This shaft goes into 10,000 servo motors a year, which run at 5,000 rpm. Positions are from the mounting face, plus toward the tip.

- Output: 16 j6 from 0 to +40, key 5 x 5 x 25 mm flush with the tip, M5 end thread.
- Optional seal, 17 mm lip, between 0 and -7.75.
- Front bearing 17 x 47 x 14 from -9.5 to -23.5, fixed both ways; a 17 x 1 mm circlip holds it in front.
- Magnet core, 20 mm bore, from -37 to -62.4, with a 3.04 mm balance plate at each end. The core's inward tab, 4.92 mm wide and 8.7 mm from the axis, lines up with the key.
- Rear bearing 12 x 32 x 10 from -75 to -85.
- Encoder: 8 mm hollow shaft with a flat in line with the key, 3.22 mm from the axis and 5 mm long, over a stub ending at -107; M4 central screw.
- Loads: 600 N radial at +20, 3.61 N m peak.

Bending decides the strength. With 600 N at +20, the moment at the front bearing's centre is 600 x 36.5 = 21.9 N m, or 45 MPa on 17 mm. The circlip groove and the undercut nearby see about the same. Even tripled for the notches, that suits 42CrMo4, which also grinds well.

A 23 mm collar stands between the front bearing and the first balance plate and stops both. From there the diameters fall toward each end, so every part slides on from its own side. The seal land is 16.98 mm and the bearing seat 17.01 mm, so the bearing passes the land freely and grips only at its seat.

The core seat is 0.05 mm oversize. Its keyway is open to the rear, so the core's tab can enter, and it lies in line with the output keyway and the encoder's flat; one milling set-up keeps all three aligned. Undercuts at the ground shoulders give the wheel room. Where the core seat meets the collar, a radius left in the corner would hold the balance plate off, so that corner has one too, 0.8 mm wide and 0.25 mm deep; the plate still has 2.24 of its 3.04 mm on the seat. Centre holes at both threads carry the shaft for grinding.

CAD program (build123d, mm):

```python
"""Shaft."""

from functools import cache
from math import radians, tan
from build123d import *

LEAD_IN = 0.5
HOUSING_END_AT = -85
TAP_DRILL = {2.5: 2.05, 3: 2.5, 4: 3.3, 5: 4.2}
M4_THREAD, M4_DRILLED = 10, 12.5
FRONT_BEARING, FRONT_BEARING_AT = (17, 47, 14, 26.2), -23.5
REAR_BEARING, REAR_BEARING_AT = (12, 32, 10, 18.4), HOUSING_END_AT
FRONT_BEARING_FACE = FRONT_BEARING_AT + FRONT_BEARING[2]
BEARING_GRIP = 0.01
SHAFT_RING = (16.2, 1.1, 1)
STACK_AT = -37
CORE_BORE = 20
CORE_GRIP = 0.05
CORE_KEYWAY_R = 8.5
BALANCE_T = 3.04
SHAFT_D, TIP_AT = 16, 40
KEY_W, KEY_L, KEYWAY_DEPTH, KEY_GRIP = 5, 25, 3, 0.02
TIP_THREAD, TIP_DRILLED, CENTRE_D = 12.5, 16, (6.5, 5)  # tapped 60 degree centre holes, M5 at the tip and M4 in the stub
SEAL_LAND_D, SHOULDER_EDGE = 16.98, 0.1  # h8 for the seal's lip; its end is the shoulder, in the mounting face's plane
COLLAR_D, NECK_D, CORE_SEAT_END_AT = 23, 16, -66.5
STUB_D, STUB_PLAY, STUB_AT, STUB_END_AT = 8, 0.02, -88, -107
STUB_FLAT, STUB_FLAT_L = 3.2, 6  # keys the encoder, in line with the keyway
RELIEF_W, RELIEF_DEPTH = 0.8, 0.25


def lean(depth, angle):
    return depth * tan(radians(angle))


def half_section(points, radii=None):
    """A closed (r, z) outline to revolve about Z; radii rounds the corners of those numbers."""
    with BuildSketch(Plane.XZ) as section:
        Polygon(*points, align=None)
        for corner, radius in (radii or {}).items():
            fillet(section.vertices().sort_by_distance((*points[corner], 0))[0], radius)
    return section.sketch


def ring_section(inside, outside, z0, z1):
    return half_section([(inside / 2, z0), (outside / 2, z0), (outside / 2, z1), (inside / 2, z1)])


def pad(z, x0, x1, y0, y1, radius=0):
    """A rectangle at height z."""
    with BuildSketch(Plane.XY.offset(z)) as outline:
        with Locations(((x0 + x1) / 2, (y0 + y1) / 2)):
            RectangleRounded(x1 - x0, y1 - y0, radius) if radius else Rectangle(x1 - x0, y1 - y0)
    return outline.sketch


def tapped_section(d, thread, drilled):
    """A blind tapped hole that goes down from z = 0, with its drill's point."""
    r = TAP_DRILL[d] / 2
    return half_section([(0, 0), (d / 2, 0), (d / 2, -thread), (r, -thread), (r, -drilled), (0, -drilled - lean(r, 20))])


@cache
def tapped_hole(d, thread, drilled):
    with BuildPart() as hole:
        revolve(tapped_section(d, thread, drilled), Axis.Z)
    return hole.part


COLLAR_END_AT = STACK_AT + BALANCE_T
REAR_SEAT_AT = REAR_BEARING_AT + REAR_BEARING[2]
SEAL_LAND_END_AT = FRONT_BEARING_FACE + SHAFT_RING[1] / 2
SHAFT_STEPS = [(SHAFT_D, TIP_AT, 0), (SEAL_LAND_D, 0, SEAL_LAND_END_AT), (FRONT_BEARING[0] + BEARING_GRIP, SEAL_LAND_END_AT, FRONT_BEARING_AT), (COLLAR_D, FRONT_BEARING_AT, COLLAR_END_AT),
               (CORE_BORE + CORE_GRIP, COLLAR_END_AT, CORE_SEAT_END_AT), (NECK_D, CORE_SEAT_END_AT, REAR_SEAT_AT),
               (REAR_BEARING[0] + BEARING_GRIP, REAR_SEAT_AT, STUB_AT), (STUB_D - STUB_PLAY, STUB_AT, STUB_END_AT)]
SHAFT_GROOVES = [(SHAFT_D - 2 * RELIEF_DEPTH, 0, RELIEF_W), (SHAFT_RING[0], FRONT_BEARING_FACE, SHAFT_RING[1]),
                 (FRONT_BEARING[0] - 2 * RELIEF_DEPTH, FRONT_BEARING_AT, RELIEF_W),
                 (CORE_BORE - 2 * RELIEF_DEPTH, COLLAR_END_AT - RELIEF_W, RELIEF_W),  # lets the balance plate seat on the collar
                 (REAR_BEARING[0] - 2 * RELIEF_DEPTH, REAR_SEAT_AT - RELIEF_W, RELIEF_W)]


def shaft_profile():
    """(r, z) from the tip to the stub's end; each step but the front bearing's seat has a lead-in on the end that faces away from the collar."""
    points = []
    for d, front, rear in SHAFT_STEPS:
        r = d / 2
        edge = {0: SHOULDER_EDGE, SEAL_LAND_END_AT: 0}.get(front, LEAD_IN if front >= FRONT_BEARING_AT else 0)
        points += [(r - edge, front), (r, front - edge)] if edge else [(r, front)]
        points += [(r, rear + LEAD_IN), (r - LEAD_IN, rear)] if rear <= COLLAR_END_AT else [(r, rear)]
    return points


def key_outline(width, past=0):
    """The key seen from above, on the shaft's +X side: square at the tip, round toward the motor."""
    with BuildSketch(Plane.YZ.offset(SHAFT_D / 2 - KEYWAY_DEPTH)) as outline:
        with Locations((0, TIP_AT - KEY_L + KEY_W / 2)):
            Circle(width / 2)
            Rectangle(width, KEY_L - KEY_W / 2 + past, align=(Align.CENTER, Align.MIN))
    return outline.sketch


with BuildPart() as shaft:
    revolve(half_section([(0, TIP_AT), *shaft_profile(), (0, STUB_END_AT)]), Axis.Z)
    for root, rear, width in SHAFT_GROOVES:
        revolve(ring_section(root, COLLAR_D, rear, rear + width), Axis.Z, mode=Mode.SUBTRACT)
    extrude(key_outline(KEY_W - KEY_GRIP, 1), amount=KEY_W, dir=(1, 0, 0), mode=Mode.SUBTRACT)
    # Keyway for the laminations' tabs, open to the rear
    with BuildSketch(Plane.YZ.offset(CORE_KEYWAY_R)):
        with Locations((0, STACK_AT)):
            Circle((KEY_W - KEY_GRIP) / 2)
            Rectangle(KEY_W - KEY_GRIP, STACK_AT - CORE_SEAT_END_AT, align=(Align.CENTER, Align.MAX))
    extrude(amount=KEY_W, mode=Mode.SUBTRACT)
    extrude(pad(STUB_END_AT, STUB_FLAT, STUB_D, -STUB_D, STUB_D), amount=STUB_FLAT_L, mode=Mode.SUBTRACT)
    for end, flip, centre, hole in ((TIP_AT, 0, CENTRE_D[0], (5, TIP_THREAD, TIP_DRILLED)), (STUB_END_AT, 180, CENTRE_D[1], (4, M4_THREAD, M4_DRILLED))):
        with Locations(Location((0, 0, end), (flip, 0, 0))):
            add(tapped_hole(*hole), mode=Mode.SUBTRACT)
            Cone(0, centre / 2, lean(centre / 2, 60), align=(Align.CENTER, Align.CENTER, Align.MAX), mode=Mode.SUBTRACT)

result = shaft.part
```
